A robot backs up to a charging dock and takes its current through two of these, one above the other on its rear door.

- The dock's level sprung strips press on them at 105 and 130 mm above the floor. The robot may stop up to 30 mm off to either side and 3 mm off in height.
- The door is 2.5 mm plastic. Metal bushes for M4 screws pass through it, 60 mm apart and level, and bring the current in from behind.
- Nothing may rely on the plastic to keep its pressure.
- Current: 7 A for hours, daily.
- The two must stay at least 10 mm apart, face to face.
- Visitors' clothes brush past; the surface must not tarnish.
- 200 a year.

Daily rubbing by sprung strips calls for a solid bar, not foil or thin sheet. Square brass bar, 10 × 10, is sawn to length, tapped and nickel plated against tarnish. Its 100 mm² carries 7 A without noticeable heating.

The bar is 90 mm long at the back. Its ends slope by 25°, so no square corner stands out to catch clothes, and about 81 mm of flat face is left: 40 mm to each side of centre, against the 30 mm stopping error. The 10 mm height gives 5 mm each way for the 3 mm error. With the strips 25 mm apart, 15 mm stays open between the two bars.

Two blind M4 threads in the back, 60 mm apart, draw the bar against the metal bushes, so the current path is clamped metal to metal. The threads are 6 mm deep and their core holes 8.1, which leaves the front face closed.

CAD program (OpenSCAD, mm):

```openscad
// Charging contact: its back lies on z = 0, against the door, and z points out to the dock; y is up on the robot.

$fn = 96;
eps = 0.01;

CONTACT_L = 90;
CONTACT_H = 10;
CONTACT_T = 10;
CONTACT_PITCH = 60;

// ISO coarse threads
function pitch(size) = lookup(size, [[3, 0.5], [4, 0.7], [5, 0.8], [6, 1]]);

// Hole into the part, from z = 0 upwards
module bore(diameter, depth) {
    translate([0, 0, -eps])
        cylinder(d = diameter, h = depth + eps);
}

// Blind thread, with its core hole three pitches deeper
module tapped(size, depth) {
    bore(size, depth);
    bore(size - pitch(size), depth + 3 * pitch(size));
}

CONTACT_BEVEL = 25;

module profile() {
    inset = CONTACT_T * tan(CONTACT_BEVEL);
    polygon([
        [-CONTACT_L / 2, 0],
        [CONTACT_L / 2, 0],
        [CONTACT_L / 2 - inset, CONTACT_T],
        [-CONTACT_L / 2 + inset, CONTACT_T]
    ]);
}

difference() {
    rotate([90, 0, 0])
        linear_extrude(height = CONTACT_H, center = true)
            profile();
    for (x = [-CONTACT_PITCH / 2, CONTACT_PITCH / 2])
        translate([x, 0, 0])
            tapped(4, 6);
}
```
